- Closes one end of a gym machine's arm pivot. It locates the axle in a steel ear and clamps the bearing's inner ring.
- Datum: the ear's outer face. The ear is 12.7 mm thick, with a 32 mm hole. The pivot's two ears are welded 0 to 1.5 mm too far apart; the discs draw them in, and the places below hold from then on.
- The bearing's inner ring, 25 mm bore and 32 mm outside, has its face 15.7 mm inward. The outer ring moves and must stay free.
- The axle is 24.98 mm across and ends 1.7 mm inward of the datum. It is tapped for a countersunk M10 screw.
- Loads: 3.1 kN across the axle; about 12.5 kN clamping.
- In plain sight, beside the user; sweat and cleaning fluid. Nothing may catch clothing.
- 1,600 a year.

One turned piece does three jobs: cap, axle seat and spacer. Stainless 304 suits a visible part that meets sweat, and polishing is all the finish it needs.

A 31.7 mm spigot fills the ear's hole with 0.3 mm play, so the ear can be cut and bent without reaming. Its 25.1 mm bore holds the axle. The spigot is 15.7 mm long and reaches the inner ring once the screw has drawn the ear in; at 31.7 mm, with a 0.5 mm chamfer, it stays inside the ring's 32 mm and clear of the outer ring. Clamping gives 12.5 kN / 205 mm² = 61 MPa on its end.

The flange is 48 mm across, 8 mm wider than the hole on each side, and 8 mm thick. That depth sinks the screw's head flush and leaves 2.3 mm under the countersink. The outer edge is chamfered by 1 mm.

Spigot, seat and bore are turned in one chucking, so they run true to each other.

The part in CadQuery (millimetres):

```python
"""Disc. Its flange lies on the ear at z = 0."""

import cadquery as cq

STOUT = 12.7
CLEAR = {6: 6.6, 8: 9, 10: 11}  # clearance holes, by thread
SINK = {6: 13.4, 10: 22.4}  # countersinks for ISO 10642
EAR_HOLE = 32
HUB_PLAY = 3
DISC, DISC_SPIGOT = (48, 8), (EAR_HOLE - 0.3, 25.1)  # the spigot passes through the ear, over the shaft, and bears on the inner ring
SPIGOT_LENGTH = STOUT + HUB_PLAY


def turned(*corners):
    """A piece revolved about z from corners (diameter, z)."""
    return (
        cq.Workplane("XZ")
        .polyline([(d / 2, z) for d, z in corners])
        .close()
        .revolve(360, (0, 0), (0, 1))
    )


(d, t), (spigot, bore), end = DISC, DISC_SPIGOT, -SPIGOT_LENGTH

result = turned((CLEAR[10], 0), (bore, 0), (bore, end + 0.5), (bore + 1, end), (spigot - 1, end), (spigot, end + 0.5), (spigot, 0),
                (d, 0), (d, t - 1), (d - 2, t), (SINK[10], t), (CLEAR[10], t - (SINK[10] - CLEAR[10]) / 2))
```
